We need a housing for the height lock of a rolling table, 1,000 a year. It is fixed to the front of a steel column and holds a spring-loaded pin.

All distances run outward from the column's front face, on the pin's axis.

- Column: mild steel, wall 1.2 mm, with a 12 mm hole on the axis. The column's top edge is 17.6 mm above the axis.
- Pin: its nose, 5.75 mm, passes into the column. Its collar, 13.5 mm across, seats at 4 mm and moves out by 8.
- A screwed sleeve, M16 x 1.5 and 13.5 mm long under its head, closes the housing. Its head seats at 28 mm.

The nose carries 300 N crosswise. A knock of 100 N can land sideways on the knob, 44.5 mm out. The housing is wiped daily and painted like the column.

The housing is turned from S235 bar, because it is welded to the column and free-cutting steel welds badly.

The knock is the hard case for the column's thin wall: 100 N x 44.5 mm = 4.45 Nm. On the 20 mm body alone the edges would press with 223 N; a 28 mm flange brings that to 159. The flange is 2.5 mm thick, is welded round its rim and stays below the column's top edge. An 11.8 mm spigot centres it in the hole and ends flush with the inside.

One 14.5 mm bore does two jobs: it clears the collar and it is the tapping size for M16 x 1.5. The thread runs 16 mm deep, so it takes the whole sleeve and still ends 9.5 mm from the flange and its weld. The 4 mm floor and the spigot together guide the nose over 5.2 mm in a 6 mm bore. The thread is masked for powder coating.

The part in FreeCAD (millimetres):

```python
"""Boss. z = 0 is the flange's face, which lies on the column and is welded round its rim."""

import FreeCAD as App
import Part
from FreeCAD import Vector

COLUMN_WALL = 1.2
BOSS_D, BOSS_L = 20, 28
BOSS_FLANGE_D, BOSS_FLANGE_T = 28, 2.5  # spreads a knock on the knob over the column's thin wall
BOSS_FLOOR, BOSS_BORE, BOSS_THREAD_L, BOSS_HOLE_D, SPIGOT_PLAY = 4, 14.5, 16, 12, 0.2
NOSE_BORE = 6
BARREL_THREAD = 16
EDGE_BREAK = 0.5

boss = Part.makeCylinder(BOSS_D / 2, BOSS_L)
top_edges = [e for e in boss.Edges if e.BoundBox.ZMin > BOSS_L - EDGE_BREAK]
boss = boss.makeChamfer(EDGE_BREAK, top_edges)
flange = Part.makeCylinder(BOSS_FLANGE_D / 2, BOSS_FLANGE_T)
spigot = Part.makeCylinder(
    (BOSS_HOLE_D - SPIGOT_PLAY) / 2, COLUMN_WALL, Vector(0, 0, -COLUMN_WALL)
)

nose_bore = Part.makeCylinder(NOSE_BORE / 2, BOSS_L + COLUMN_WALL, Vector(0, 0, -COLUMN_WALL))
bore = Part.makeCylinder(BOSS_BORE / 2, BOSS_L - BOSS_FLOOR, Vector(0, 0, BOSS_FLOOR))
thread = Part.makeCylinder(BARREL_THREAD / 2, BOSS_THREAD_L, Vector(0, 0, BOSS_L - BOSS_THREAD_L))

result = (
    boss.fuse(flange)
    .fuse(spigot)
    .cut(nose_bore)
    .cut(bore)
    .cut(thread)
    .removeSplitter()
)
Part.show(result)
```
